- The moving plate of a holding brake: springs push it onto a friction disc, and a magnet pulls it off.
- Between the magnet's pole face and the disc there are 5.0 mm; 0.2 mm of this is its stroke.
- Magnet: inner pole 20 to 34 mm diameter, outer pole 49 to 65 mm.
- Nine springs, 5 mm outside, press with 323 N in all on a 57 mm circle.
- Three fixed posts of 6 mm stand on the same circle at 40°, 160° and 280°. They must guide it and stop it turning.
- Friction torque: about 2.5 N m.
- A 17.8 mm shaft turns through the middle.
- The housing's bore narrows to 67.6 mm here.
- Warm, with lining dust.
- Make 3,000 a year.

The plate must carry magnetic flux as well as force, so it is mild steel S235. It is laser cut, ground to thickness and zinc plated.

The thickness is 5.0 - 0.2 = 4.8 mm, and any error in it changes the air gap directly. It also suits the magnet. Flux from the inner pole, 594 mm², turns outward through π x 34 x 4.8 = 513 mm² of plate.

The outside is 64 mm, which covers the springs with 1 mm to spare. The 20 mm bore matches the inner pole and clears the shaft by 1.1 mm.

Three slots, 6.3 mm wide and open at the rim, slide on the posts with 0.15 mm on each side. They take the torque at 28.5 mm radius, about 29 N each. Open slots still guide the plate, because three of them at 120° centre it.

The part in CadQuery (millimetres):

```python
"""Brake armature. Its three slots slide on the fixed posts and take the torque."""

import cadquery as cq

YOKE_BORE = 20
BRAKE_CIRCLE = 57
ARMATURE = 4.8
BRAKE_PLATE_D = 64
GUIDE_SLOT = 6.3
GUIDE_ANGLE = 40

armature = (
    cq.Workplane("XY")
    .circle(BRAKE_PLATE_D / 2)
    .circle(YOKE_BORE / 2)
    .extrude(ARMATURE)
)

slots = (
    cq.Workplane("XY")
    .polarArray(BRAKE_CIRCLE / 2 + GUIDE_SLOT / 2, GUIDE_ANGLE, 360, 3)
    .slot2D(2 * GUIDE_SLOT, GUIDE_SLOT)
    .extrude(ARMATURE)
)

result = armature.cut(slots)
```
